Dipoles on a satellite antenna boom must be held firmly and kept electrically apart from it. Design the collar that does both at one station.

The boom is a metal tube of 50 mm diameter. Two dipole tubes of 10 mm pass right through it, 7 mm before and after the station, at 45 and 135 degrees round the axis. The boom's own holes are 12 mm, so it doesn't guide them. Each dipole's folding hinge begins 32 mm from the boom's axis and must stay free. Along the boom you have 45 mm each side of the station.

A complete dipole weighs 0.21 kg, and launch gives 20 g. The collar slides on from the boom's end and stays for good. It works in vacuum. Four per satellite, 20 a year.

PA6 insulates and machines well. At 20 a year I turn and part the collar from bar, then cross-drill it in one clamping so that the two dipoles stand square to each other.

The bore is 50.2 mm, for a glue line of 0.1 mm on the boom. The outside is 60 mm, so the collar ends 2 mm short of the hinges.

The two cross holes are 10.1 mm. They, not the boom's 12 mm holes, centre the tubes and keep 1 mm of air between metal and metal.

A length of 36 mm leaves about 6 mm of nylon between each hole and the nearer end. At 20 g a dipole pushes with 0.21 × 196 = 41 N. On two walls of 4.9 × 10 mm that is 0.4 MPa, which nylon carries easily. The holes alone would let a tube slide and turn, so each tube is glued into both walls. 41 N along the tube, on 2 × π × 10 × 4.9 = 308 mm² of glue, is 0.13 MPa in shear, which epoxy on roughened nylon carries too.

CAD program (FreeCAD, mm):

```python
"""Root dipole hub."""

import math
import FreeCAD as App
import Part
from FreeCAD import Vector

BOND = 0.1
BALL_SEAT = 36
BOOMS = {"Root": (50, BALL_SEAT, 760), "Middle": (45, 700, 1620), "Tip": (40, 1560, 2290)}
DIPOLE_D, DIPOLE_STAGGER, DIPOLE_HUB = 10, 7, (5, 36)


def sin(a):
    return math.sin(math.radians(a))


def cos(a):
    return math.cos(math.radians(a))


def tube(d, wall, length, start=0):
    outer = Part.makeCylinder(d / 2, length, Vector(0, 0, start))
    inner = Part.makeCylinder(d / 2 - wall, length + 2, Vector(0, 0, start - 1))
    return outer.cut(inner)


DIPOLE_WAYS = ((-DIPOLE_STAGGER, 45), (DIPOLE_STAGGER, 135))  # along the boom, angle round it


def cross_holes(part, d, r, station):
    for dz, a in DIPOLE_WAYS:
        mouth = Vector(-r * cos(a), -r * sin(a), station + dz)
        part = part.cut(Part.makeCylinder(d / 2, 2 * r, mouth, Vector(cos(a), sin(a), 0)))
    return part


def make_dipole_hub(kind):
    d, (wall, length) = BOOMS[kind][0], DIPOLE_HUB
    hub = tube(d + 2 * wall, wall - BOND, length, -length / 2)
    return cross_holes(hub, DIPOLE_D + BOND, d, 0)


result = make_dipole_hub("Root")
Part.show(result)
```
